One part must carry a switch's snap movement to a cross rod that works three contacts.

Datum: the crank's pivot axis, at the middle of the box.

- Pivots: an 8 mm rivet at each side wall; the walls are 125.5 from the middle. A washer 1.6 thick lies between wall and crank, and disc springs 16 across press on the crank from inside.
- A 12 mm driving pin points at the pivot axis from the front and ends 181 from it. It moves 61 up and down, evenly about the axis's height, and between 7 and 16 right of the middle.
- The pin must travel about 28 before it moves the crank, either way.
- The cross rod is 12 mm round, 128 from the pivot, and must move about 23. It is fixed in the crank.
- Contact housings reach from 62 left of the middle to 108 right of it, below the crank.
- Stops can be cut to suit.
- With a welded contact the pin pushes with 415 N.

3,000 a year, indoors.

The force enters near the middle in front and leaves along a rod across the whole box. A U of 3 mm S355 spans it: two arms beside the housings and a web in front. It is laser cut, bent twice, and zinc plated after the rod is welded in.

The web stands 190 mm from the pivots, 9 mm behind the pin's end, so the pin stays engaged as the crank swings. A swing of 10.5° moves the rod 23 mm.

A window 40 mm high gives the 12 mm pin its 28 mm of free travel. It is 25 mm wide, for the pin's sideways path. The web widens to 52 mm round it and tapers back to 16.

Where the taper ends on the longer side, the load gives 196 N × 64 mm/128 mm³ = 98 MPa with the pin 7 mm from the middle. The arms also widen round the rod's holes, which lie 6.7 mm above the arms' middle and would otherwise break out of their upper edge.

The model, in OpenSCAD:

```openscad
// Crank.

$fn = 96;

SHEET = 1.5;
LEVER = 3;
PIVOT_HOLE = 8.3;
WIDTH = 254;
CRANK_R = 190;
CRANK_W = 16;
CRANK_HALF = WIDTH / 2 - SHEET - 1.6;
// the driving pin crosses this window before it moves the crank
WINDOW_X = 11.5;
WINDOW_W = 25;
WINDOW_H = 40;
ROD_R = 128;
ROD_ANGLE = 3;
ROD_D = 12;
eps = 0.01;

function polar(r, angle) = [r * cos(angle), r * sin(angle)];

arm = CRANK_HALF - LEVER / 2;
web = CRANK_R - LEVER / 2;
rod = polar(ROD_R, 180 - ROD_ANGLE);

// Area from y = -depth to y = top, with its two lower corners rounded.
module trough(half, depth, r, top = 0) {
    hull() {
        for (side = [-1, 1])
            translate([side * (half - r), r - depth]) circle(r);
        translate([-half, -1]) square([2 * half, top + 1]);
    }
}

// Section of the bent sheet; the inside radius is its thickness.
module bent(t) {
    difference() {
        trough(CRANK_HALF, CRANK_R, 2 * t);
        trough(CRANK_HALF - t, CRANK_R - t, t, eps);
    }
}

// The web widens round its window.
module web_outline() {
    x = WINDOW_W / 2 + 8;
    y = WINDOW_H / 2 + 6;
    polygon([
        [-70, -CRANK_W / 2], [-x, -y], [x, -y], [70, -CRANK_W / 2],
        [70, CRANK_W / 2], [x, y], [-x, y], [-70, CRANK_W / 2]
    ]);
}

module window() {
    offset(r = 3) square([WINDOW_W - 6, WINDOW_H - 6], center = true);
}

module arm_outline() {
    polygon([
        [rod[0] - 45, 0], [rod[0] + 45, 0],
        [rod[0] + 6, rod[1] + 12], [rod[0] - 6, rod[1] + 12]
    ]);
    circle(10);
}

module crank() {
    difference() {
        union() {
            linear_extrude(CRANK_W, center = true) bent(LEVER);
            translate([WINDOW_X, -web, 0]) rotate([90, 0, 0])
                linear_extrude(LEVER, center = true) web_outline();
            for (x = [-arm, arm])
                translate([x, 0, 0]) rotate([90, 0, 90])
                    linear_extrude(LEVER, center = true) arm_outline();
        }
        translate([WINDOW_X, -web, 0]) rotate([90, 0, 0])
            linear_extrude(LEVER + 2 * eps, center = true) window();
        rotate([90, 0, 90]) {
            cylinder(h = WIDTH, r = PIVOT_HOLE / 2, center = true);
            translate(rod) cylinder(h = WIDTH, r = ROD_D / 2 + 0.1, center = true);
        }
    }
}

crank();
```
